Double doors on an outdoor substation have no post between them. A strip on the right leaf's free edge gives the left leaf, which shuts last, something to seal on.

Datum: the right leaf's free edge (x = 0, toward the left leaf positive) and the doors' outer face (y = 0, inward positive).

- The right leaf's edge is a flat steel flange, y = 0 to 28.
- The left leaf begins at x = 4 and is 33 mm deep; its edge flange ends at y = 28. At worst its hinge axis is 652 mm from that edge and 8 mm in front of the outer face.
- Its foam seal covers x = 12 to 34 and must be pressed to y = 40.
- The lock's cam turns in behind the strip at y = 47, as a third locking point.
- The door frame's lips, also at y = 40, leave 1872 mm of height between them.
- Rain and wind.
- 600 a year.

The gap between the leaves decides the thickness. It is 4 mm wide, and as the left leaf swings the end of its edge flange comes closer: √(652² + 36²) = 653.0, so 1 mm. A strip of 1.5 mm leaves 2.5 mm, or 1.5 mm at the tightest point.

The strip is an angle of galvanised DX51D, laser cut and folded once. One leg is welded to the right leaf's edge, which it laps by 18 mm, and runs inward through the gap. The other reaches 36 mm behind the left leaf, with its front face at y = 40, level with the frame's lips. The seal is thus pressed equally by strip and frame and lies within the strip's width, with 2 mm to spare at the far edge.

The strip is 1864 mm long, 4 mm short of the lip at each end, so it swings in freely. Over those 4 mm the seal bears on nothing, and beside it a slit 4 mm high stays open to some wind and spray. To close it, a pad of the same foam, 10 mm thick, must be glued to the front of each lip from x = -8, where the right leaf's seal ends, to x = 12, where the left one's begins. It must stand 6 mm past the lip's edge, and so lap the strip by 2 mm. The strip's back is 5.5 mm from the lock's cam. If the left leaf is pulled, the cam catches on it. It is powder coated with its leaf.

CAD program (FreeCAD, mm):

```python
"""Meeting strip. On the free edge of a right-hand leaf; the left one shuts on it.

Here x is negative toward the left leaf, opposite to the brief's datum; y is as in the brief, and z = 0 is the ground.
"""

import FreeCAD as App
import Part
from FreeCAD import Vector

WALL = 40
SKIN_T = 1.5
BEND_RADIUS = 3
REBATE_Z = (190, 2062)

z0, z1 = REBATE_Z[0] + 4, REBATE_Z[1] - 4
outer_radius = BEND_RADIUS + SKIN_T
centre = Vector(-outer_radius, WALL - BEND_RADIUS, z0)
up = Vector(0, 0, 1)

edges = [
    Part.makeLine(Vector(0, 10, z0), Vector(0, centre.y, z0)),
    Part.makeCircle(outer_radius, centre, up, 0, 90),
    Part.makeLine(Vector(centre.x, WALL + SKIN_T, z0), Vector(-36, WALL + SKIN_T, z0)),
    Part.makeLine(Vector(-36, WALL + SKIN_T, z0), Vector(-36, WALL, z0)),
    Part.makeLine(Vector(-36, WALL, z0), Vector(centre.x, WALL, z0)),
    Part.makeCircle(BEND_RADIUS, centre, up, 0, 90),
    Part.makeLine(Vector(-SKIN_T, centre.y, z0), Vector(-SKIN_T, 10, z0)),
    Part.makeLine(Vector(-SKIN_T, 10, z0), Vector(0, 10, z0)),
]

result = Part.Face(Part.Wire(edges)).extrude(Vector(0, 0, z1 - z0))
Part.show(result)
```
